This block is the moving half of a drone's hand-released gimbal coupling. Datum: the underside of the aircraft's beam, on the pan axis; y points aft. A fixed dovetail rail, 56 mm long, hangs there: 20 mm wide at the beam, 26 mm wide from 3 to 7 mm down. A 2.2 mm hole crosses it 5 mm down, at mid-length, for a lock. The block slides on aft and brings a 12 x 14 x 6 mm plug, centred at y 30 and 12 mm down, into a fixed socket faced at y 29. It also houses a 24 x 46 x 6 mm controller with a 2.6 mm lead. A plate below is held by four M3 screws at x ±19, y ±21. The gimbal pulls down with up to 35 N in a hard climb. Room: 20 mm high, 65 mm square. Rain, -10 to 40 °C, 120 a year.

A dovetail groove above, pockets below and holes from the side would need a mould with slides. At 120 a year I print the block in PA12 powder, 58 x 58 x 18 mm.

The groove has 0.15 mm of play per side. Over its last 3 mm at the aft end, which meets the rail first, it widens to 0.9 mm so that a hand finds the way in. The 35 N spreads over two lips the length of the rail, so the plastic is barely stressed.

The controller lies in a 28 x 53 mm pocket, open below, under a roof of nearly 2 mm. A slot aft of it holds the plug, and a smaller one lets the lead out. Two side pockets save weight. Four holes take brass M3 inserts for the plate, since threads in nylon would wear. One more insert in the right side takes a thumb screw, whose tip enters the rail.

The model, in CadQuery:

```python
"""Gimbal port. The gimbal's quick release: it slides aft on the dovetail until its plug is home, and a thumb screw locks it. It houses the gimbal's controller. z = 0 is the block's underside, 18 mm below the beam's."""

from math import pi, tan
import cadquery as cq

CLEAR = {2.5: 2.9, 3: 3.4, 4: 4.5}  # clearance holes
INSERT_HOLE = {2.5: 3.5, 3: 4}
HARNESS_D = 2.6
PORT_SIZE, PORT_SCREWS = (58, 58, 18), (19, 21)
DOVETAIL = [(13, -7), (13, -3), (10, 0)]
LOCK_DROP = 5
PLUG_SIZE = (12, 14, 6)


def both_sides(half):
    """The corners of a symmetric outline from those of its right half, listed from bottom to top."""
    return [*half, *[(-x, y) for x, y in reversed(half)]]


def corners_of(half_x, half_y, x=0.0, y=0.0):
    return [(x + sx * half_x, y + sy * half_y) for sy in (-1, 1) for sx in (-1, 1)]


width, length, height = PORT_SIZE


def groove(y, play):
    """The dovetail's outline at y, moved outward by play."""
    (x0, z0), (x1, z1), (x2, z2) = DOVETAIL
    bevel = play * tan(pi / 8)  # the bevels are at 45 degrees
    half = [
        (x0 + play, height + z0 - play),
        (x1 + play, height + z1 + bevel),
        (x2 + bevel, height + z2 + play),
    ]
    return cq.Workplane("XZ", origin=(0, y, 0)).polyline(both_sides(half)).close().val()


part = cq.Workplane("XY").rect(width, length).extrude(height).edges("|Z").fillet(5)
dovetail = cq.Solid.makeLoft(
    [groove(-length / 2, 0.15), groove(length / 2 - 3, 0.15), groove(length / 2, 0.9)], True
)
part = part.cut(cq.Workplane(obj=dovetail))

part = part.cut(cq.Workplane("XY").rect(28, length - 5).extrude(height - 9))
part = part.cut(cq.Workplane("XY").pushPoints([(-21, 0), (21, 0)]).rect(10, 28).extrude(height - 10))
part = part.cut(
    cq.Workplane("XY").pushPoints(corners_of(*PORT_SCREWS)).circle(INSERT_HOLE[3] / 2).extrude(7.5)
)
part = part.cut(
    cq.Workplane("XY", origin=(0, length / 2, height - 9))
    .rect(PLUG_SIZE[0] + 0.3, 8)
    .extrude(-(PLUG_SIZE[2] + 0.3))
)
# the controller's lead
part = part.cut(
    cq.Workplane("XY", origin=(-10.5, length / 2, 0)).rect(HARNESS_D + 0.4, 8).extrude(7.5)
)

lock = cq.Workplane("YZ", origin=(width / 2, 0, height - LOCK_DROP))
part = part.cut(lock.circle(CLEAR[3] / 2).extrude(-width / 2 + 12))
part = part.cut(lock.circle(INSERT_HOLE[3] / 2).extrude(-7.5))

result = part
```
